- Pivot of the fore-and-aft hinge that carries a hip drive; a cable must pass from the fixed side into the moving side through it.
- Datum: rear face of the rear lug, measured forward along the axis.
- Rear plain bush: 8 mm bore, 1.5 to 7 mm. Front plain bush: 6 mm bore, 33.6 to 37.6 mm, its flange facing rearward. The front lug ends at 38.6.
- Knuckle: turns with the pin, 7 to 33 mm, bore 7.94 mm. A round pocket, 13 mm across, lays the pin bare from 13.5 to 26.5 mm.
- A wave washer with an 8.2 mm bore sits between knuckle and front flange, and must not be crushed by forward thrust.
- Cable: enters at the rear and leaves into the pocket. Its plugs measure 5.0 x 2.1 and 3.8 x 4.0 mm in section.
- Loads: 340 N radial at each bush and 60 N thrust either way; 184 degrees of swing.
- Sweat; 1,000 a year.

The larger plug has a diagonal of about 5.5 mm, so the pin needs a 6.4 mm bore. That leaves a wall of 0.8 mm inside the 8 mm journal. At the rear bush 340 N × 2.75 mm bends this tube with only about 32 MPa. The press loads it far more: 0.03 mm of interference in the aluminium knuckle gives a pressure of some 60 to 80 MPa, and the wall at the bore takes 2 × 7.97² / (7.97² − 6.4²) = 5.6 times that, roughly 340 to 450 MPa. Annealed stainless 420 yields at about 345 MPa, so I make the pin from 420 bar that is hardened and tempered to a yield strength of at least 600 MPa. It also resists sweat better than plain steel.

I turn the pin and mill one window. The window runs from 13.5 to 23.5 mm, where the knuckle grips the pin on both sides of it, so the opened section carries little of the bending between the bushes. The bore ends just beyond, and the front stays solid. Sharp edges where the cable leaves could cut its insulation as the hinge swings, so the window's edges are rounded by 0.3 mm, inside and out. About 0.2 mm of the wall's 0.8 mm stays flat between the two. The window's corners have a radius of 1 mm and the bore runs on 0.6 mm past it, so that the rounding goes all the way round.

At 7.97 mm the rear diameter presses into the knuckle by 0.03 mm and still runs in its bush. The step down to 5.97 mm is at 33.5, which leaves 0.1 mm to the front flange. Forward thrust goes through that shoulder and not through the washer. At 38.5 mm the pin ends just inside the front lug.

The model, in CadQuery:

```python
"""Hinge pin, of stainless steel 420 that is hardened and tempered to a yield strength of at least 600 MPa. Pressed through the knuckle, which a forked anvil backs, until its shoulder leaves the end play; the harness leaves its bore by the window."""

import math
import cadquery as cq

LUGS = ((-20, -14), (14.6, 18.6))
PIN_D, PIN_PLAY, PIN_LONG = (8, 6), 0.03, 38.5  # the rear and the front journal
BUSH_FLANGE, HINGE_END_PLAY = 1, 0.1
PIN_SHOULDER = LUGS[1][0] - LUGS[0][0] - BUSH_FLANGE - HINGE_END_PLAY  # it carries the wave washer, and takes forward thrust past it to the front bush's flange
PIN_BORE, PIN_WINDOW, PIN_WINDOW_FLOOR = 6.4, (13.5, 23.5), 1  # the harness's small plugs pass through both
PIN_CORNER, PIN_EDGE = 1, 0.3  # radii of the window's corners, and of its edges, which would cut the harness if sharp


def pin_profile():
    (rear, front), bore, deep = ((d - PIN_PLAY) / 2 for d in PIN_D), PIN_BORE / 2, PIN_WINDOW[1] + 2 * PIN_EDGE
    return [(0, PIN_LONG), (front - 0.4, PIN_LONG), (front, PIN_LONG - 0.4), (front, PIN_SHOULDER), (rear - 0.4, PIN_SHOULDER), (rear, PIN_SHOULDER - 0.4), (rear, 0),
            (bore + 0.3, 0), (bore, 0.3), (bore, deep), (0, deep + bore / math.tan(math.radians(70)))]


window = (
    cq.Workplane("XY", origin=(PIN_WINDOW_FLOOR, -5, PIN_WINDOW[0]))
    .box(5 - PIN_WINDOW_FLOOR, 10, PIN_WINDOW[1] - PIN_WINDOW[0], centered=False)
    .edges("|Y and <X")
    .fillet(PIN_CORNER)
)

pin = (
    cq.Workplane("XZ")
    .polyline(pin_profile())
    .close()
    .revolve(360, (0, 0, 0), (0, 1, 0))
    .rotate((0, 0, 0), (0, 0, 1), 180)  # the solid's seam lies away from the window
    .cut(window)
)
pin = (
    pin.edges("not |Y")
    .filter(lambda edge: edge.Center().x > PIN_WINDOW_FLOOR - 0.01
            and PIN_WINDOW[0] - 0.01 < edge.Center().z < PIN_WINDOW[1] + 0.01)
    .fillet(PIN_EDGE)
)

result = pin
```
